Design the moving half of a hand-folded drone arm's hinge, one part for all four arms; x runs out along the arm from the pin, y toward the folding side. On the frame side it meets a 6 mm pin at y = 28 in two flanged bushes, 8 mm outside with 1 mm flanges, between ears 26.2 mm apart, and a U-shaped seat 33.1 mm wide that ends at x = 32 and forms half a cone of 4° a side, 50 mm across at x = 14; a sleeve with an M45 × 2 thread draws over that cone and backs off 18 mm. Outboard, a bonded carbon tube of 40 × 37 mm starts at x = 58, with an M4 stop screw in its underside at x = 77.5, while the top of the pin leans 10.5° toward the folding side in front and 7° away from it behind, and two of the four arms carry the part upside down; the joint carries 285 N of lift 530 mm out, passes a cable plug that needs 23 mm, works in spray, and is needed 6,000 times a year.

In flight the round neck takes the bending, not the pin. It is 33 mm outside and 25 mm inside, which passes the plug. At x = 33 the moment is 285 N × 0.497 m = 142 N m over 2,370 mm³, or 60 MPa, even without the cheek beside it. That cheek completes the cone opposite the frame's half, so the sleeve squeezes both together.

The corner where the neck meets the thread at x = 33 lies just where that moment bends it. With only the 0.2 mm that a sharp tool leaves, it would see over 3 × 60 = 180 MPa. So it has a radius of 0.8 mm, which fits in the 1 mm between seat and thread. The peak there is then about 2.3 × 60 = 138 MPa, half of the 276 MPa at which 6061-T6 yields.

The lug is 24 mm high, which with two flanges leaves 0.2 mm between the ears. Behind the cone comes the M45 × 2 thread, then a spigot 60 mm long and 36.8 mm across, with 0.1 mm all round for adhesive. Its bore widens toward the end, so that the wall thins where the tube takes over the load.

Four tapped holes round the spigot match the four hinge leans, so one part serves every arm. At 6,000 a year I start from a keyhole extrusion of 6061-T6, turn it, and mill only neck and lug. It is anodised before the tube is bonded on, as carbon eats bare aluminium in spray.

CAD program (FreeCAD, mm):

```python
"""Arm socket. The moving half of a fold: a lug for the pin, a neck whose cheek makes up the tongue's cone, the lock's thread, and a spigot for the tube"""

import math
import FreeCAD as App
import Part
from FreeCAD import Vector

FRONT_ROLL, REAR_ROLL = 10.5, 7  # the front arms drop as they fold and the rear arms rise, so that they cross
PIN_Y = 28
LUG_R = 8
LUG_H = 24
BUSH_D = 8
HEAD_D = 50
SOCKET_LIP = 2
CONE_FROM, CONE_ANGLE, TONGUE_END, TONGUE_LEAD = 14, 4, 32, (4, 15)  # the lead-in's length and angle
NECK_D = 33
NECK_BORE = 25
NECK_ROUND = 0.8  # in the corner between neck and thread, where the arm's moment peaks; the seat ends 1 before it
CHEEK_FROM = 11
LUG_BLEND = (8, 17)
LOCK_D = 45
LOCK_FROM = TONGUE_END + 1
LOCK_TRAVEL = 18
SLEEVE_END = 56
TUBE_BORE = 37
TUBE_START = SLEEVE_END + 2
SPIGOT_L, TUBE_SCREW = 60, SLEEVE_END + LOCK_TRAVEL + 3.5  # the screw's head stops the opened sleeve
SCREW_D, SCREW_DEPTH = 4, 7
X = Vector(1, 0, 0)
ROLLS = [180 + FRONT_ROLL, -FRONT_ROLL, REAR_ROLL, 180 - REAR_ROLL]  # front left, front right, rear left, rear right


def lean(height, angle):
    return height * math.tan(math.radians(angle))


def turn(profile):
    """A body of revolution from (radius, place along the axis)."""
    points = [Vector(along, r, 0) for r, along in profile]
    return Part.Face(Part.makePolygon([*points, points[0]])).revolve(Vector(0, 0, 0), X, 360)


def neck_outline(across, reach):
    """Across the arm: half round on the tongue's side, with two flats that run on to reach."""
    half = across / 2
    top, bottom = Vector(0, 0, half), Vector(0, 0, -half)
    arc = Part.Arc(top, Vector(0, -half, 0), bottom).toShape()
    flats = Part.makePolygon([bottom, Vector(0, reach, -half), Vector(0, reach, half), top])
    return Part.Face(Part.Wire([arc, *flats.Edges]))


def cone_radius(x):
    """The lock's cone: on the tongue, on the socket's cheek opposite, and in the sleeve."""
    return HEAD_D / 2 - lean(x - CONE_FROM, CONE_ANGLE)


CONE_TO = TONGUE_END - TONGUE_LEAD[0]
SPIGOT_D, SOCKET_END, LUG_BACK = TUBE_BORE - 0.2, TUBE_START + SPIGOT_L, PIN_Y + LUG_R * math.sqrt(2) - CHEEK_FROM
SOCKET_OUTSIDE = [(SPIGOT_D / 2 - 0.8, SOCKET_END), (SPIGOT_D / 2, SOCKET_END - 0.8), (SPIGOT_D / 2, TUBE_START), (LOCK_D / 2 - 1.5, TUBE_START), (LOCK_D / 2, TUBE_START - 1.5),
                  (LOCK_D / 2, CONE_TO + 2), (cone_radius(CONE_TO), CONE_TO), (cone_radius(CHEEK_FROM), CHEEK_FROM)]
SOCKET_INSIDE = [(16, SOCKET_END), (14, TUBE_START + 4), (14, LOCK_FROM + 10), (NECK_BORE / 2, LOCK_FROM + 4)]

blend, blend_y = LUG_BLEND

part = turn([*SOCKET_OUTSIDE, (0, CHEEK_FROM), (0, SOCKET_END)])
neck = neck_outline(NECK_D, PIN_Y).extrude(X * LOCK_FROM)
part = part.cut(Part.makeCylinder(HEAD_D, LOCK_FROM, Vector(0, 0, 0), X).cut(neck)).removeSplitter()
corner = [e for e in part.Edges if abs(e.CenterOfMass.x - LOCK_FROM) < 0.001]
corner = sorted(corner, key=lambda e: e.Length)[:-1]  # the longest edge runs round the thread
part = part.makeFillet(NECK_ROUND, corner)

cheek = neck_outline(NECK_D, PIN_Y - LUG_R).extrude(X * CHEEK_FROM)
for way in (-1, 1):
    z = way * (LUG_H / 2 + blend)
    cheek = cheek.cut(Part.makeCylinder(blend, CHEEK_FROM, Vector(0, blend_y, z), X))
    cheek = cheek.cut(Part.makeBox(CHEEK_FROM, PIN_Y, 2 * blend, Vector(0, blend_y, z - blend)))

low = -LUG_H / 2
eye = Part.Arc(Vector(0, PIN_Y + LUG_R, low), Vector(-LUG_R, PIN_Y, low), Vector(0, PIN_Y - LUG_R, low)).toShape()
sides = Part.makePolygon([
    Vector(0, PIN_Y - LUG_R, low),
    Vector(CHEEK_FROM, PIN_Y - LUG_R, low),
    Vector(CHEEK_FROM, LUG_BACK, low),
    Vector(CHEEK_FROM + LUG_BACK - PIN_Y - LUG_R, PIN_Y + LUG_R, low),
    Vector(0, PIN_Y + LUG_R, low),
])
lug = Part.Face(Part.Wire([eye, *sides.Edges])).extrude(Vector(0, 0, LUG_H))
part = part.fuse(cheek).fuse(lug).removeSplitter()

part = part.cut(turn([*SOCKET_INSIDE, (NECK_BORE / 2, 0), (0, 0), (0, SOCKET_END)]))
lip = [e for e in part.Edges
       if isinstance(e.Curve, Part.Circle) and abs(e.Curve.Radius - NECK_BORE / 2) < 0.001 and abs(e.CenterOfMass.x) < 0.001]
part = part.makeFillet(SOCKET_LIP, lip)

part = part.cut(Part.makeCylinder(BUSH_D / 2, LUG_H + 2, Vector(0, PIN_Y, -LUG_H / 2 - 1)))
for roll in ROLLS:
    # threads at their major diameter
    outward = App.Rotation(X, -roll).multVec(Vector(0, 0, -1))
    bottom = Vector(TUBE_SCREW, 0, 0) + outward * (SPIGOT_D / 2 - SCREW_DEPTH)
    part = part.cut(Part.makeCylinder(SCREW_D / 2, SCREW_DEPTH + 1, bottom, outward))

result = part
Part.show(result)
```
